Inside a motor's rear housing, loose cores lie next to a hub that turns at 4,000 rpm. One part must keep them apart and also be the lower half of a clamp that holds two cables against pull, push and twist. Zero is the face of three housing bosses; z runs rearward.

- Bosses: M2.5 threads at radius 21.8 mm, at 64, 101 and 138 degrees.
- Cables run radially at z = 6.8: 5.5 mm across at 86 degrees, 4.5 mm at 116 degrees. The clamp's upper half meets this part at that height.
- The hub is 21 mm across from z = 1.8 to 5.5, then 13.6 mm across to 9.8, and is in place first.
- A sensor board lies below, its rear face at z = -0.6. A socket on it, at 180 degrees, comes within 13 mm of the axis.
- A fixed ring 20.4 mm across enters from behind to z = 7.8; the cover it stands on is at 13.8.
- The housing's wall is at radius 25.5 mm.
- 10,000 a year.

Cup and saddle share the same screws, so I mould them as one piece in PBT with 30% glass, parted under the tray.

The cup is 22.8 mm inside with a 1.2 mm wall. It drops over the hub and clears it by at least 0.8 mm all round, and it stays inside the socket's 13 mm. It rises to z = 13.2, just short of the cover, and the fixed ring stands in its mouth, so cores can't slip in from above. A skirt 0.8 mm thick runs down to z = 0 and keeps them out from below. Without it the cup would end 2.2 mm above the sensor board, and the cores are only 1 and 1.9 mm thick, so one could slide under the edge and rub on the hub. The skirt leaves 0.6 mm over the board, and I ask the board's designer to keep its rear face free of parts there, from 11 to 12.5 mm from the axis. It clears the board's screw heads by 0.5 mm, where the cup's full wall would leave only 0.1 mm.

A tray 1.8 mm thick joins it to the saddle. Short feet lift the tray 1.6 mm off the bosses, clear of parts on the sensor board. Two ears end 0.1 mm from the housing's wall and stop the cup from shifting towards it. The other way the screws stop it, after 0.2 mm of play, which still leaves 0.6 mm round the hub.

The saddle is an arc 5.4 mm wide. Its grooves are oval, a fifth lower than the jackets, so closing the clamp squeezes them. Each groove is cut into two ribs 1.6 mm wide with a pocket between, into which the jacket swells and locks against a pull.

The model, in CadQuery:

```python
"""Wire guard. z runs rearward from the motor's mounting face, so the brief's zero, the face of the bosses, lies at POST_TOP."""

import math
import cadquery as cq

HOUSING_REAR = 111.5
OUTSIDE_DRAFT = 1
SCREW_CLEAR = 2.9
LONG_SCREW_L = 16
ROOM_D = 52
POST_TOP = 95.2  # face of the three housing bosses
POWER_D = 5.5
HALL_D = 4.5
ENTRY_Z, POWER_ENTRY, HALL_ENTRY = 102, 86, 116
CLAMP_R = 21.8
CLAMP_W = 5.4
CLAMP_SPREAD = 37
CLAMP_RIB = 1.6
SQUEEZE = 0.2
CLAMP_ANGLES = [(POWER_ENTRY + HALL_ENTRY) / 2 + k * CLAMP_SPREAD for k in (-1, 0, 1)]
TRAY_Z, TRAY_T, CUP_BORE, CUP_WALL, CUP_END = 96.8, 1.8, 22.8, 1.2, 108.4  # the guard's cup keeps the cores off the sensor hub
SKIRT_T = 0.8  # thinner than the cup's wall, to clear the sensor board's screw heads


def tan(degrees):
    return math.tan(math.radians(degrees))


def polar(radius, degrees):
    return radius * math.cos(math.radians(degrees)), radius * math.sin(math.radians(degrees))


def radial(angle, radius, z):
    """A plane on the body's side whose normal points outward and whose x runs along the motor."""
    return cq.Plane(origin=(*polar(radius, angle), z), xDir=(0, 0, 1), normal=(*polar(1, angle), 0))


def clamp_band(width, z, end_z, first=CLAMP_ANGLES[0], last=CLAMP_ANGLES[-1]):
    """An arc-shaped bar with round ends, width wide at z and drafted towards end_z."""
    half = width / 2
    end_half = half - abs(end_z - z) * tan(OUTSIDE_DRAFT)
    bar = (
        cq.Workplane("XZ")
        .polyline([(CLAMP_R - half, z), (CLAMP_R + half, z), (CLAMP_R + end_half, end_z), (CLAMP_R - end_half, end_z)])
        .close()
        .revolve(last - first, (0, 0, 0), (0, 1, 0))
        .rotate((0, 0, 0), (0, 0, 1), first)
    )
    for angle, axis_start, axis_end in ((first, 1, 0), (last, 0, 1)):
        bar = bar.union(
            cq.Workplane("XZ")
            .polyline([(CLAMP_R, z), (CLAMP_R + half, z), (CLAMP_R + end_half, end_z), (CLAMP_R, end_z)])
            .close()
            .revolve(180, (CLAMP_R, axis_start, 0), (CLAMP_R, axis_end, 0))
            .rotate((0, 0, 0), (0, 0, 1), angle)
        )
    return bar


def clamp_jaw(root):
    """One jaw from its root to the cables' plane: three bosses and two ribs, with an oval groove for each jacket."""
    web = math.degrees((CLAMP_W - CLAMP_RIB - 0.2) / CLAMP_R)
    jaw = clamp_band(CLAMP_W, root, ENTRY_Z)
    for first, last in zip(CLAMP_ANGLES, CLAMP_ANGLES[1:]):  # room for the jackets to swell between the ribs
        jaw = jaw.cut(clamp_band(CLAMP_W - 2 * CLAMP_RIB, ENTRY_Z, root, first + web, last - web))
    for angle, d in ((POWER_ENTRY, POWER_D), (HALL_ENTRY, HALL_D)):
        jaw = jaw.cut(
            cq.Workplane(radial(angle, CLAMP_R, ENTRY_Z))
            .ellipse((1 - SQUEEZE) * d / 2, d / 2 + 0.1)
            .extrude(CLAMP_W, both=True)
        )
    return jaw


def wall_at(z):
    """Inside radius of the rear housing."""
    return ROOM_D / 2 - (HOUSING_REAR - z) * tan(1.7)


bore, lean = CUP_BORE / 2, (CUP_END - TRAY_Z) * tan(OUTSIDE_DRAFT)
flare = (TRAY_Z - POST_TOP) * tan(OUTSIDE_DRAFT)  # the skirt's draft, below the parting
screws = [polar(CLAMP_R, a) for a in CLAMP_ANGLES]
rim = [polar(CLAMP_R + CLAMP_W / 2, a) for a in CLAMP_ANGLES]

tray = (
    cq.Workplane("XY", origin=(0, 0, TRAY_Z))
    .moveTo(0, 0)
    .lineTo(*rim[0])
    .threePointArc(rim[1], rim[2])
    .close()
    .extrude(TRAY_T)
    # two ears, 0.1 short of the housing's wall, keep the cup from shifting towards it
    .union(
        cq.Workplane("XY", origin=(0, 0, TRAY_Z))
        .pushPoints(screws[::2])
        .circle(wall_at(TRAY_Z) - 0.1 - CLAMP_R)
        .extrude(TRAY_T)
    )
    .cut(cq.Workplane("XY", origin=(0, 0, TRAY_Z)).circle(bore + CUP_WALL / 2).extrude(TRAY_T))
)

# The cup, with a skirt that keeps cores from sliding under it
cup = (
    cq.Workplane("XZ")
    .polyline([
        (bore + flare, POST_TOP),
        (bore + SKIRT_T - flare, POST_TOP),
        (bore + SKIRT_T, TRAY_Z),
        (bore + CUP_WALL, TRAY_Z),
        (bore + CUP_WALL - lean, CUP_END),
        (bore - lean, CUP_END),
    ])
    .close()
    .revolve(360, (0, 0, 0), (0, 1, 0))
    .faces(">Z")
    .edges(cq.selectors.RadiusNthSelector(-1))
    .fillet(0.4)
)

boss = cq.Solid.makeCone(CLAMP_W / 2 - 0.2, CLAMP_W / 2 - 0.1, TRAY_Z - POST_TOP)
bosses = (
    cq.Workplane("XY", origin=(0, 0, POST_TOP))
    .pushPoints(screws)
    .eachpoint(lambda loc: boss.moved(loc), True)
)
holes = (
    cq.Workplane("XY", origin=(0, 0, POST_TOP))
    .pushPoints(screws)
    .circle(SCREW_CLEAR / 2)
    .extrude(LONG_SCREW_L)
)

guard = tray.union(cup).union(clamp_jaw(TRAY_Z + TRAY_T)).union(bosses).cut(holes)

result = guard
```
